Please design the piece that holds the elbow's reducer in the arm's left cheek and carries the input shaft. Datum: the cheek's outer face, z outward; angles anticlockwise seen from outside.

- Cheek: 10 mm thick, 94 mm bore, eight M4 threads on a 105 mm circle from 0°, a 3 mm pin at radius 52.5, -112.5°.
- Reducer: face at z = -19, 56 mm spigot 3 mm long, eight M5 threads on an 82 mm circle from 0°.
- Shaft: 12 × 24 × 6 bearing ending at z = 5, held by a plate with three M3 screws on a 40 mm circle; 15 × 26 × 7 lip seal behind it.
- A cover bracket's foot, 10 mm wide, lies on the cheek at -22.5°, from radius 52 to 68.

The reducer's grease must be filled and drained from outside. Peak torque is 68 N m. Each kilogram here adds 2.5 N m at the shoulder. 400 a year.

Weight decides the material. In 6061 the piece weighs about 0.4 kg; steel would weigh 1.2 kg and cost the shoulder 2 N m more. It is turned in two chuckings, then drilled and milled. The first cuts spigot, reducer seat, seal bore and the 21 mm bore together, which keeps them true. The bearing seat opens the other way, so for the second the piece is clocked on the 21 mm bore to 0.02 mm.

A 93.92 mm spigot centres it in the cheek, under a flange 115 mm across and 5 mm thick. At 68 N m each M4 takes 68/(0.0525 × 8) = 162 N, within its friction.

The bores step from the 56 mm reducer seat to 26 mm for the seal, a 21 mm shoulder, and 24 mm for the bearing. The shoulder keeps seal and bearing apart. The reducer's M5 heads sink into 8 mm counterbores, below the outer face.

Two 3.3 mm ways lead to the grease, each closed by an M4 plug. A 14 mm wide notch in the flange clears the cover's bracket.

CAD program (build123d, mm):

```python
"""J3 carrier."""

import math
from collections import namedtuple
from build123d import *

SHOULDER_X = 100
SHOULDER_Z = 350
UPPER_ARM = 250
DRUM_R = 83
ELBOW_R = 71
SLIP = 0.04
CARRIER_T = 24
CARRIER_LIP = 5
INPUT_BEARING = (12, 24, 6)
INPUT_SEAL = (15, 26, 7)
DOWEL = (3, 8)
X, Y, Z = Vector(1, 0, 0), Vector(0, 1, 0), Vector(0, 0, 1)
J2 = Vector(SHOULDER_X, 0, SHOULDER_Z)
J3 = Z * UPPER_ARM
ORIGIN = Vector(0, 0, 0)
CUT = Mode.SUBTRACT
ASIDE = Mode.PRIVATE
PITCH = {2: 0.4, 2.5: 0.45, 3: 0.5, 4: 0.7, 5: 0.8, 6: 1, 8: 1.25}
CLEAR = {2.5: 2.9, 3: 3.4, 4: 4.5, 5: 5.5, 6: 6.6, 8: 9}


def sin(a):
    return math.sin(math.radians(a))


def cos(a):
    return math.cos(math.radians(a))


def plane(at, way, x=None):
    way = Vector(way)
    return Plane(Vector(at), x_dir=x if x is not None else X if abs(way.X) < 1e-6 else Z.cross(way), z_dir=way)


def polar(r, a, axis=Z):
    """A step of r square to the axis: from x toward y about z, from x toward z about y, from y toward z about x."""
    u, v = (X, Y) if abs(axis.Z) > 0.5 else (X, Z) if abs(axis.Y) > 0.5 else (Y, Z)
    return u * (r * cos(a)) + v * (r * sin(a))


def circle_of(centre, axis, pcd, count, start=0):
    return [Vector(centre) + polar(pcd / 2, start + 360 * k / count, axis) for k in range(count)]


def pad(at, way, size, r, height, draft=0, x=None):
    """A rectangle with round corners, drawn out along a direction."""
    with BuildPart(mode=ASIDE) as part:
        with BuildSketch(plane(at, way, x)):
            RectangleRounded(*size, r) if r else Rectangle(*size)
        extrude(amount=height, taper=draft)
    return part.part


Cut = namedtuple("Cut", "kind spots way d depth through opening size x arc pitch", defaults=(False, 0, None, None, None, None))


def tapped(spots, way, m, depth, through=False, pitch=None):
    return Cut("tap", [Vector(p) for p in spots], way, m, depth, through, pitch=pitch or PITCH[m])


def drilled(spots, way, d, depth):
    return Cut("drill", [Vector(p) for p in spots], way, d, depth, True)


def reamed(spots, way, d, depth, through=True):
    return Cut("ream", [Vector(p) for p in spots], way, d, depth, through)


def pocket(spots, way, d, depth, opening=0):
    return Cut("pocket", [Vector(p) for p in spots], way, d, depth, opening=opening)


def window(at, way, size, r, depth, x=None):
    return Cut("window", [Vector(at)], way, 2 * r, depth, size=size, x=x)


LEAD_IN, REAMED_OFF, REAMER_ROOM = 0.5, 0.2, 1


def machine(cuts):
    """Takes the cuts from the part that is being built."""
    for cut in cuts.values() if isinstance(cuts, dict) else cuts:
        down = -cut.way
        if cut.kind in ("face", "window"):
            add(pad(cut.spots[0], down, cut.size, cut.d / 2, cut.depth, x=cut.x), mode=CUT)
        elif cut.kind == "keyseat":
            with BuildSketch(plane(cut.spots[0], down, cut.x), mode=ASIDE) as slot:
                SlotOverall(*cut.size)
            extrude(slot.sketch, cut.depth, dir=down, mode=CUT)
        elif cut.kind == "groove":
            top = plane(cut.spots[0], down)
            with BuildSketch(top, mode=ASIDE) as slot:
                SlotArc(Edge.make_three_point_arc(*((q.X, q.Y) for q in map(top.to_local_coords, cut.arc))), cut.d)
            extrude(slot.sketch, cut.depth, dir=down, mode=CUT)
        else:
            r, steps = cut.d / 2, [(cut.d / 2, 0), (cut.d / 2, cut.depth)]
            if cut.kind == "bore":
                steps[:1] = [(r + LEAD_IN, 0), (r, LEAD_IN)]
            if cut.kind == "tap" and not cut.through:
                core = r - cut.pitch / 2
                steps += [(core, cut.depth), (core, cut.depth + 3 * cut.pitch)]
            if cut.kind == "ream" and not cut.through:
                steps += [(r - REAMED_OFF / 2, cut.depth), (r - REAMED_OFF / 2, cut.depth + REAMER_ROOM)]
            outline = Face(Wire.make_polygon([(0, 0, 0), *((a, 0, b) for a, b in steps), (0, 0, steps[-1][1])]))
            tool = Solid.revolve(outline, 360, Axis.Z)
            add([plane(p, down) * tool for p in cut.spots], mode=CUT)


Pivot = namedtuple("Pivot", "size ratio grams rim body pilot length output out_pcd out_m ring_pcd wave centre cheek carrier_m pulley_y motor_angle tie_angle")
PIVOT = {"J2": Pivot(25, 120, 1500, 107, 86, 67, 46, 58, 42, 8, 96, 61, J2, 76, 5, 91, 249, 90),
         "J3": Pivot(20, 100, 980, 93, 72, 56, 38, 45, 32, 6, 82, 49, J3, 66, 4, 79, 227, 115)}
CARRIER_DOWEL_ANGLE = 112.5
Round = namedtuple("Round", "start outer inner cuts edge clips ends", defaults=((), {}, LEAD_IN, (), None))


def stepped(start, steps, edge, sign=1):
    """(radius, z) along an outside (1) or a bore (-1), with every open corner chamfered."""
    points, z0 = [], start
    for k, (d, z1) in enumerate(steps):
        drops = [sign * (d - steps[n][0]) / 2 if 0 <= n < len(steps) else edge for n in (k - 1, k + 1)]
        before, after = (min(edge, max(drop, 0)) for drop in drops)
        points += [(d / 2 - sign * before, z0), (d / 2, z0 + before), (d / 2, z1 - after), (d / 2 - sign * after, z1)]
        z0 = z1
    return [p for k, p in enumerate(points) if k == 0 or math.dist(p, points[k - 1]) > 1e-6]


RETAINER_PCD = 40
COUNTERBORE = 8
SEAL_SEAT = -9
GREASE_PORTS = circle_of(ORIGIN, Z, 52, 2, 90)


def carrier(p):
    """z = 0 is its outer face."""
    ring = circle_of(ORIGIN, Z, p.ring_pcd, 8, 22.5 * (p.size == 25))
    cuts = {"cheek": drilled(circle_of(ORIGIN, Z, p.rim + 12, 8), Z, CLEAR[p.carrier_m], CARRIER_LIP),
            "ring": drilled(ring, Z, CLEAR[5], CARRIER_T), "heads": pocket(ring, Z, 10, COUNTERBORE),
            "retainer": tapped(circle_of(ORIGIN, Z, RETAINER_PCD, 3), Z, 3, 6),
            "dowel": reamed([polar(p.rim / 2 + 6, -CARRIER_DOWEL_ANGLE)], Z, DOWEL[0], CARRIER_LIP),
            "grease ways": drilled(GREASE_PORTS, Z, 4 - PITCH[4], CARRIER_T - 3.5), "grease plugs": tapped(GREASE_PORTS, Z, 4, 7.5)}
    r, a = (ELBOW_R, -22.5) if p.size == 20 else (DRUM_R, 67.5)
    cuts["bracket notch"] = window(polar(r - 11, a), Z, (20, 14), 3, CARRIER_LIP + 0.5, polar(1, a))
    return Round(-CARRIER_T, [(p.rim + 1 - 2 * SLIP, -CARRIER_LIP), (p.rim + 22, 0)],
                 [(p.pilot, 3.5 - CARRIER_T), (INPUT_SEAL[1], SEAL_SEAT), (21, -INPUT_BEARING[2]), (INPUT_BEARING[1], 0)], cuts)


r = carrier(PIVOT["J3"])

top = r.outer[-1][1]
bore = stepped(r.start, r.inner, r.edge, -1) if r.inner else [(0, r.start), (0, top)]
with BuildPart() as part:
    with BuildSketch(Plane.XZ):
        Polygon(*stepped(r.start, r.outer, r.edge), *bore[::-1], align=None)
        for d, z0, z1 in r.clips:
            with Locations((d / 2, z0)):
                Rectangle(10, z1 - z0, align=Align.MIN, mode=CUT)
    revolve(axis=Axis.Z)
    if r.ends:
        machine([tapped([Z * top], Z, *r.ends), tapped([Z * r.start], -Z, *r.ends)])
    machine(r.cuts)

result = part.part
```
